Seal a mains inlet to the flat, painted side of a boom, please. The inlet's flange is 70 square with 7 mm corners. From its centre, four M4 screws stand at ±26, ±26. The flange has a round terminal chamber, 50 across, open toward the boom.

Inside that chamber a cable gland's nut, 25.4 over its corners, sits 9 off centre, and it must stay free. The screws pull the flange down until 1.25 mm is left between flange and boom. Rain and spray come from every side, with sun and 5 to 50 °C. There is no load but the screws'. 25 a year, one per machine.

Sun and water choose the material: EPDM stands both for years. It is cut from 1.5 mm sheet, and closing it to 1.25 squeezes it by 17%, enough to follow small waves in flange and paint without bulging far.

The outline copies the flange, so no edge is left to catch water. The opening matches the 50 mm chamber and clears the gland's nut by 3 mm. That leaves a band at least 10 mm wide all round.

The screw holes are 4.5 and lie outside the chamber with 9.5 mm of rubber between. Water that creeps along a screw still has to cross that before it reaches the terminals.

CAD program (build123d, mm):

```python
"""Inlet gasket."""

from build123d import *

CLEAR = {3: 3.4, 4: 4.5, 5: 5.5, 6: 6.6, 8: 9.0}
INLET_HOLE = 26
INLET_CHAMBER = 50
INLET_FLANGE = 70
INLET_GASKET_T = 1.5
CUT = Mode.SUBTRACT


def both(x, y):
    return [(x, y), (-x, y)]


def corners(x, y):
    return both(x, y) + both(x, -y)


def holes(points, d):
    with Locations(*points):
        Circle(d / 2, mode=CUT)


with BuildPart() as part:
    with BuildSketch():
        RectangleRounded(INLET_FLANGE, INLET_FLANGE, 7)
        holes([(0, 0)], INLET_CHAMBER)
        holes(corners(INLET_HOLE, INLET_HOLE), CLEAR[4])
    extrude(amount=INLET_GASKET_T)

result = part.part
```
